- Sets the distance between a projector lens's body and its mount, so that the picture stays sharp through the zoom.
- It corrects build errors of up to 0.3 mm either way about a nominal gap of 0.5 mm, and may be exchanged after the test picture.
- Clamped between a flat metal flange, 71.4 mm across, and the mount's web, which lies in a 72.3 mm bore with a 0.5 mm corner radius.
- A 46 mm register on the axis passes through it.
- Four M2.5 screws pass on 28.3 mm radius at 45°, 135°, 225° and 300°. Each clamps through a brass bush of 4 mm outside diameter that bears on the shim.
- Warm, dry air. One per lens: 4,000 a year, in several thicknesses.

Thickness is the only working size, so the shim is flat stainless 304 sheet, laser cut and tumbled to take off the burrs. Sheet comes in even gauges. The nominal piece is 0.5 mm, and the test picture picks one between 0.2 and 0.8 mm. A new thickness needs no tool.

The bore is 46.4 mm, 0.2 mm a side clear of the register, because the mount does its own centring. The outside is 66 mm, which keeps it clear of the corner radius in the mount's bore.

The screw holes are 3 mm. That passes an M2.5 screw freely, yet leaves the 4 mm bushes a ring 0.5 mm wide to press on. At least 3.2 mm of metal stays between each hole and the edges, so the thin sheet keeps flat when handled.

CAD program (FreeCAD, mm):

```python
"""Shim."""

import math

import FreeCAD as App
import Part
from FreeCAD import Vector

SHEET = 0.5
SHIM_D = 66
SHIM_BORE = 46.4
SHIM_HOLE = 3
BOLT_R = 28.3
BOLTS = (45, 135, 225, 300)


def bolt_places():
    return [
        Vector(BOLT_R * math.cos(math.radians(angle)), BOLT_R * math.sin(math.radians(angle)), 0)
        for angle in BOLTS
    ]


def make_ring(d, bore, length):
    """A flat ring, with its lower face at z = 0."""
    return Part.makeCylinder(d / 2, length).cut(Part.makeCylinder(bore / 2, length))


shim = make_ring(SHIM_D, SHIM_BORE, SHEET)
for place in bolt_places():
    shim = shim.cut(Part.makeCylinder(SHIM_HOLE / 2, SHEET, place))

result = shim
Part.show(result)
```
